When someone pulls a generator's starter rope, two pawls swing outward and must catch something that turns the engine. This part is bolted to the face of the flywheel rotor, which is the datum.

- A 32 mm spigot stands 2 mm out of that face. Eight M6 flange bolts, 14.2 mm across the flange, sit on a 52 mm circle at ±20, ±60, ±105 and ±150 degrees.
- The pawls lie opposite each other, 29.5 to 37.5 mm from the face. At rest they and their reel need 67 mm across.
- Room: 82 mm across, inside the fan; 50 mm high, below the reel's rope groove.
- Load: a 300 N pull at 45 mm radius. After firing, the pawls must slip out.
- Damp, dusty air.
- 40,000 a year.

A pull of 300 N at 45 mm is 13.5 N m. Shared by two pawls at about 38 mm radius, that is some 180 N each. On an edge 1.5 mm thick and 8 mm wide it presses with 15 MPa, so thin DC01 sheet is enough.

I draw a cup 78 mm across and 44 mm high. The bolts' flanges reach out to 33.1 mm, and the floor stays flat to 34 mm before its inside radius begins, so in a cup of 74 mm they would ride up on the radius. Outside, 2 mm remain to the fan.

Four windows, 20 x 14 mm, give each pawl a catch every quarter turn. They span 25 to 39 mm from the face, which covers the pawls' band, and leave a closed 5 mm ring at the mouth. Their corners are only 1 mm round: the edge is then straight from 26 to 38 mm, so a pawl, which reaches 37.5 mm, lands on its full 8 mm, and the 15 MPa hold. With 3 mm corners the straight edge would end 36 mm from the face, and the pawl would land on the curve, 0.4 mm proud of the edge. The floor has a 32.2 mm hole for the spigot and eight 6.6 mm bolt holes. All openings are pierced after drawing, and the cup is zinc plated.

The part in CadQuery (millimetres):

```python
"""Starter cup."""

from math import cos, radians, sin
import cadquery as cq

M6_HOLE = 6.6
HUB_SPIGOT = 32
HUB_PCD = 52
HUB_ANGLES = (20, 60, 105, 150)  # bolts on each side of the x axis: uneven, like the rotor's, so that the cup fits one way only
CUP_D, CUP_H, CUP_T = 78, 44, 1.5


def polar(r, angle):
    return r * cos(radians(angle)), r * sin(radians(angle))


HUB_BOLTS = [polar(HUB_PCD / 2, side * a) for a in HUB_ANGLES for side in (-1, 1)]
PAWL_WINDOW = (20, 14, 1, (0, -CUP_H + 12))  # small corners, so that the pawls land on the straight edge


def pawl_window(plane, axis):
    w, h, r, place = PAWL_WINDOW
    return (
        cq.Workplane(plane)
        .center(*place)
        .rect(w, h)
        .extrude(CUP_D, both=True)
        .edges("|" + axis)
        .fillet(r)
    )


# A drawn cup, bottom up, with its bottom's outside on z = 0.
cup = (
    cq.Workplane("XY")
    .circle(CUP_D / 2)
    .extrude(-CUP_H)
    .edges(">Z")
    .fillet(5)
    .faces("<Z")
    .shell(-CUP_T)
)

cup = (
    cup.faces(">Z")
    .workplane(origin=(0, 0, 0))
    .hole(HUB_SPIGOT + 0.2)
    .pushPoints(HUB_BOLTS)
    .hole(M6_HOLE)
)

result = cup.cut(pawl_window("XZ", "Y")).cut(pawl_window("YZ", "X"))
```
